The hollow leg of a pool robot's floating handle holds a 6 mm foam float, and this part closes it in; the load is under 1 N of buoyancy plus knocks from hands and pool walls. Measured across from the handle's middle and up from its hinge axis, the pocket is 29 mm wide and 8 mm deep, runs up the leg between 96 and 125 mm from 17.5 mm above the hinge, then curves inward round radii of 73 and 38 mm to end 74 mm from the middle. A post at (111.5, 32), its top 2 mm below the leg's face, has a pilot for a 2.2 mm screw, and a 2.5 mm hole passes through the pocket's back at (82, 83). Water may enter; 50,000 a year.

The foam leaves 2 mm of the pocket's depth, so the cover is a 2 mm plate that ends flush with the leg and keeps about 0.3 mm clear all round. It is moulded in PP, which is lighter than water and so doesn't work against the float.

A 2 mm plate can't hide a screw head 1.8 mm high. Round the lower screw the cover therefore rises into a pad 2.2 mm above the face, with a 4.6 mm counterbore that sinks the head. The pad is hollow underneath except for a ring round the screw, which keeps the wall even. Two low ribs flank it.

At the upper end the screw comes from behind, so the front stays plain. There the cover carries its own 4.6 mm boss with a pilot hole. The boss reaches 6 mm down to the pocket's floor, so tightening the screw can't bow the plate.

The part in build123d (millimetres):

```python
"""Near leg cover."""

import math
from build123d import *

DRAFT = 1.0
RIB_DRAFT = 0.7
TAPPING = {2.2: (1.7, 2.5, 4.6, 4.2, 1.8), 2.9: (2.3, 3.3, 6.0, 5.5, 2.4), 3.5: (2.8, 3.9, 7.0, 6.6, 2.9)}
HANDLE_OUTER = (127, 75, 34, 117.5)  # half width, corner radius, straight leg, crown
HANDLE_INNER = (94, 36, 34, 78)
HANDLE_T, HANDLE_WALL = 10, 2
COVER_START, COVER_END, COVER_PAD_END = 17.5, 74, 38
COVER_SCREWS = [(111.5, 32), (82, 83)]  # the second goes in from the back


def lean(height, angle=DRAFT):
    """How far a drafted face moves over that height."""
    return abs(height) * math.tan(math.radians(angle))


def peg(x, y, z0, z1, d, angle=RIB_DRAFT):
    """A round post or hole, d across at z0, that narrows toward z1 by its draft (and widens if that is negative)."""
    base = Plane((x, y, z0), x_dir=(1, 0, 0), z_dir=(0, 0, z1 - z0))
    if not angle:
        return Solid.make_cylinder(d / 2, abs(z1 - z0), base)
    return Solid.make_cone(d / 2, d / 2 - lean(z1 - z0, angle), abs(z1 - z0), base)


def pilot_hole(x, y, mouth, end, size=2.9):
    """For a thread-forming screw; it has its nominal size half way down."""
    return peg(x, y, mouth, end, TAPPING[size][0] + lean(end - mouth, RIB_DRAFT))


def pad_outline(x0, x1, y0, y1, z, r=0, inset=0):
    length, width = abs(x1 - x0) - 2 * inset, abs(y1 - y0) - 2 * inset
    with BuildSketch(Plane(((x0 + x1) / 2, (y0 + y1) / 2, z))) as outline:
        RectangleRounded(length, width, max(r - inset, 0.2)) if r else Rectangle(length, width)
    return outline.sketch


def drafted(outline, z0, z1, inset=0, angle=DRAFT):
    """outline(z, inset) at z0, drawn in by its draft toward z1."""
    return Solid.make_loft([outline(z0, inset).face().outer_wire(), outline(z1, inset + lean(z1 - z0, angle)).face().outer_wire()], ruled=True)


def pad(x0, x1, y0, y1, z0, z1, r=0, angle=RIB_DRAFT):
    """A rib, pad or pocket with these sides at z0, drafted toward z1."""
    return drafted(lambda z, inset: pad_outline(x0, x1, y0, y1, z, r, inset), z0, z1, 0, angle)


def arch_joint(half, r, straight, top):
    """A three-centre arch: where its corner arc meets its crown, and the crown's radius."""
    a, rise = half - r, top - straight - r
    drop = (a * a - rise * rise) / (2 * rise)
    crown = r + math.hypot(a, drop)
    return (a * crown / (crown - r), straight - drop + drop * crown / (crown - r)), crown


def arch(size, z, inset=0.0, foot=0.0):
    half, r, straight, top = size
    half, r, top = half - inset, r - inset, top - inset
    (x, y), crown_r = arch_joint(half, r, straight, top)
    with BuildSketch(Plane.XY.offset(z)) as outline:
        with BuildLine():
            Polyline((half, straight), (half, foot), (-half, foot), (-half, straight))
            RadiusArc((-half, straight), (-x, y), r)
            RadiusArc((-x, y), (x, y), crown_r)
            RadiusArc((x, y), (half, straight), r)
        make_face()
    return outline.sketch


def band(z0, z1, inset=0.0, angle=DRAFT):
    """The handle's arch, drawn in by inset at z0 and drafted toward z1."""
    outer = drafted(lambda z, d: arch(HANDLE_OUTER, z, d), z0, z1, inset, angle)
    return outer - drafted(lambda z, d: arch(HANDLE_INNER, z, -d, -1), z0, z1, inset, angle)


def leg_pocket(z0, z1, inset, angle=DRAFT):
    """The room for the float in the +x leg."""
    more = inset - HANDLE_WALL
    return (band(z0, z1, inset, angle) & pad(COVER_END + more, 140, COVER_START + more, 130, z0, z1, 0, angle)).solid()


half, (clear, boss, head) = HANDLE_T / 2, TAPPING[2.2][1:4]
under, (x, y) = half - HANDLE_WALL, COVER_SCREWS[0]
with BuildPart() as cover:
    add(leg_pocket(under, half, HANDLE_WALL + 0.35, 0))
    add([pad(x - 9, x + 9, COVER_START + 0.6, COVER_PAD_END, half - 1, half + 2.2, 1, 3),
         *(pad(x + k * 10.4, x + k * 12.2, COVER_START + 0.6, COVER_PAD_END + 3, half - 1, half + 1.5, 0.5, 3) for k in (1, -1)),
         peg(*COVER_SCREWS[1], -under, half - 1, boss, -RIB_DRAFT)])
    add([pad(x - 7, x + 7, COVER_START + 2.6, COVER_PAD_END - 2, under - 1, half + 0.2, 1, 3) - peg(x, y, under - 1, half + 1, head + 3, 0), peg(x, y, half + 0.2, half + 3, head + 0.4, 0),
         peg(x, y, 0, half + 1, clear, 0), pilot_hole(*COVER_SCREWS[1], -under, under + 0.4, 2.2)], mode=Mode.SUBTRACT)

result = cover.part
```
